High on each side of a small underwater vehicle, this float must give at least 2.3 N of lift in fresh water and keep its volume at 30 m depth (0.3 MPa). It stands on a 10 mm thick shelf, 54 mm wide between its inner edge and an upright side plate, which reaches 126 mm forward from the next float's end; two 4.2 × 32 screws come up through the shelf, 18 and 111 mm from that end and 29 mm from the plate, and a tie, with a strap as well on one side of the vehicle, must pass between float and plate, each up to 1.3 mm thick. There is 130 mm of height over the shelf, and 40 floats are needed a year.

A plain block does this job, so I saw it from rigid closed-cell polyurethane of 200 kg/m³; there is no mould to pay for at 40 a year.

Length follows the shelf, 126 mm. Width is 50: flush with the shelf's inner edge, it leaves 4 mm beside the plate for the tie and strap. Height is then what the lift needs. At 53 mm the volume is 0.334 litres, and the lift is 0.334 × (1 − 0.2) × 9.81 = 2.6 N.

The screws stand 22 mm into the foam after the shelf. Their pilot holes are 3 mm across and 24 deep, so the tips do not bottom. They locate the block, and the tie holds it down if the foam's threads wear. That the foam keeps its volume at 0.3 MPa is to be tested on a sample.

The model, in FreeCAD:

```python
"""Front float. The origin is the middle of its underside, y is forward and z up.

The screws at y = -45 and 48 are thus 18 and 111 from the end that meets the next float.
In FRONT_FLOAT, 121 and 31 are the block's place in the vehicle and do not shape it.
"""

import FreeCAD as App
import Part
from FreeCAD import Vector

SHEET_T = 10
FRONT_FLOAT = (50, 126, 53, 121, 31, (-45, 48))
FLOAT_SCREW_L = 32
FLOAT_PILOT = 3


def bore(place, d, depth, point=False):
    """A blind hole down from a place, flat or with a drill's point, as a solid to subtract."""
    hole = Part.makeCylinder(d / 2, depth + 1, Vector(0, 0, -depth))
    if point:
        tip = Part.makeCone(d / 2, 0, 0.3 * d, Vector(0, 0, -depth), Vector(0, 0, -1))
        hole = hole.fuse(tip)
    return hole.transformed(place.toMatrix())


FLIP = App.Rotation(Vector(1, 0, 0), 180)


def foam_block(width, length, height, x, y, screws):
    block = Part.makeBox(width, length, height, Vector(-width / 2, -length / 2, 0))
    for along in screws:
        place = App.Placement(Vector(0, along, 0), FLIP)
        block = block.cut(bore(place, FLOAT_PILOT, FLOAT_SCREW_L - SHEET_T + 2, True))
    return block


result = foam_block(*FRONT_FLOAT)
Part.show(result)
```
